- Job: the glowing toe of a toy robot's shoe, lit from inside.
- Datum: centre of the toe's round on the floor; x runs to the heel, z up.
- Shoe above: an arched tunnel, 16.2 mm half width inside, 24.6 mm high at x = 0. Its front edge runs from x = −5.6 at z 8.5 to about −2 on top.
- Sole below: rests at z 7, in front and at both sides near x = 6. Side stops begin at x = 8.1. Its rim stands round the toe at 16.4 mm radius, up to z 8.5.
- Lamp: 5 mm LED at z 13, shining forward from x = 5. A rib 8.6 mm wide holds it from the shoe's roof and begins at x = 2.6.
- Load: children pick at it. It must stay in under 90 N, with no small part coming loose.
- Needed: 400,000 a year.

The cap has to pass light and mustn't be pulled out, so I trap it between shoe and sole and give it no clip or screw. It is moulded in translucent red PC, which is tough enough for a thin shell that gets kicked.

The outside follows the shoe's tunnel, at 16.1 mm half width. The gap is about 0.1 mm on top and at the foot, and widens to about 0.3 mm on the flanks between. The wall is 1.3 mm.

The rear edge starts at x = 8 on the rests, 0.1 mm short of the stops, and leans forward by 20°. Low at the sides the cap therefore reaches 13 mm under the shoe, which keeps it from being tipped out. On top it laps about 4 mm and ends ahead of the lamp's rib.

The shell is open below and behind, so it leaves a plain two-part mould without slides. Whether it holds 90 N is to be tested.

CAD program (build123d, mm):

```python
"""Toe cap. In the shoe's own frame; its sides reach far under the shoe's edge, so that it can't be tipped out."""

import math
from build123d import *

TOE, SPLAY, SHOE_L = (38.7, -30.3), 25, 52  # middle of the toe; from there to the middle of the heel
SOLE_TOP = 8.5
SHOE_HALF, SHOE_HIGH, SHOE_WALL = 17.5, [(0, 17.4), (9, 19.2), (18, 19.9), (28, 19.4), (40, 18.4), (52, 17.6)], 1.3  # along, height
CAP_BACK, CAP_LEAN, CAP_Z = 8, 20, 7  # the toe cap's edge under the shoe


def sin(angle):
    return math.sin(math.radians(angle))


def cos(angle):
    return math.cos(math.radians(angle))


SHOE = Plane((*TOE, 0), x_dir=(-sin(SPLAY), cos(SPLAY), 0), z_dir=(0, 0, 1))  # the left one: x runs from toe to heel, y inward


def last(grow, floor, plane=SHOE, to=None):
    """A shoe's shape, moved out by grow: half ellipses on the height floor, closed by a round toe and heel."""
    half, rows = SHOE_HALF + grow, []
    ends = (0.1, 0.3, 0.5, 0.7, 0.85, 0.96)
    for along, high in SHOE_HIGH:
        rows.append((along, half, high + grow + SOLE_TOP - floor))
    toe = [(-half * math.sqrt(1 - f * f), half * f, (rows[0][2] - 1.2 * (1 - f)) * f) for f in ends]
    heel = [(SHOE_L + half * math.sqrt(1 - f * f), half * f, rows[-1][2] * f) for f in ends[::-1]]
    wires = []
    for along, wide, high in (toe + rows + heel)[:to]:
        arch = Wire([Edge.make_circle(1, Plane.YZ, 0, 180), Edge.make_line((0, -1, 0), (0, 1, 0))])
        wires.append(plane * arch.transform_geometry(Matrix([[1, 0, 0, along], [0, wide, 0, 0], [0, 0, high, floor], [0, 0, 0, 1]])))
    with BuildPart() as shape:
        loft([Face(wire) for wire in wires])
    return shape.solid()


def toe_cap_bodies():
    skin = last(-SHOE_WALL - 0.1, CAP_Z, Plane.XY, 9).split(Plane((CAP_BACK, 0, CAP_Z), z_dir=(cos(CAP_LEAN), 0, sin(CAP_LEAN))), Keep.BOTTOM)
    return skin, last(-2 * SHOE_WALL - 0.1, CAP_Z - 0.5, Plane.XY, 9)


skin, room = toe_cap_bodies()
with BuildPart() as cap:
    add(skin)
    add(room, mode=Mode.SUBTRACT)

result = cap.part
```
